One hand lifts the front of a bench here to wheel it away, with up to 225 N. The part starts from a tube that crosses the bench, 45 mm outside and 40 inside; its axis is the datum. Two arm plates stand 47 mm to each side of the bench's centre line and run past the datum. Further along them, 112 mm from the datum, a 25 mm rod crosses too.

The hand should hold a bought soft grip for 25 mm tube, 30 mm in outside diameter, which needs 117 mm of straight. It should lie parallel to the arm plates, on the centre line, with at least 50 mm between grip and rod for gloved fingers. We make 2,000 benches a year.

The grip fixes the diameter, so the handle is 25 x 2 mm tube in S235 with a single right-angle bend.

It leaves the cross tube square to the arm and turns parallel to it 90 mm from the datum. That leaves 62 mm between grip and rod. The straight after the bend is 117 mm, just what the grip covers. The bend's radius is 50 mm, twice the diameter, which a tube bender forms without wrinkles.

The other end passes through one wall of the cross tube and runs 15 mm past its axis. There its square corners still clear the bore by about 0.5 mm. It is welded where it enters.

A lift at the very end of the grip acts about 180 mm from that weld: 225 × 0.18 = 40 Nm, or 53 MPa on 770 mm³.

CAD program (CadQuery, mm):

```python
"""Handle.

The origin is the tube's end inside the cross tube, 15 mm past the datum;
x runs out through the cross tube's wall, y along the arm toward the rod.
CROSS_AT (the datum) and HANDLE_END are measured along the arm from its pivot.
"""

import cadquery as cq

CROSS_AT = 115
HANDLE = (25, 2)
HANDLE_R = 50
HANDLE_OUT = 90
HANDLE_IN = 15
HANDLE_END = 282
HANDLE_RUNS = HANDLE_IN + HANDLE_OUT - HANDLE_R, HANDLE_END - CROSS_AT - HANDLE_R


def bent(d, wall, first, radius, last):
    """A tube that sets out along x and bends toward y."""
    path = (
        cq.Workplane("XY")
        .hLine(first)
        .tangentArcPoint((radius, radius))
        .vLine(last)
    )
    return cq.Workplane("YZ").circle(d / 2).circle(d / 2 - wall).sweep(path)


d, wall = HANDLE

result = bent(d, wall, HANDLE_RUNS[0], HANDLE_R, HANDLE_RUNS[1])
```
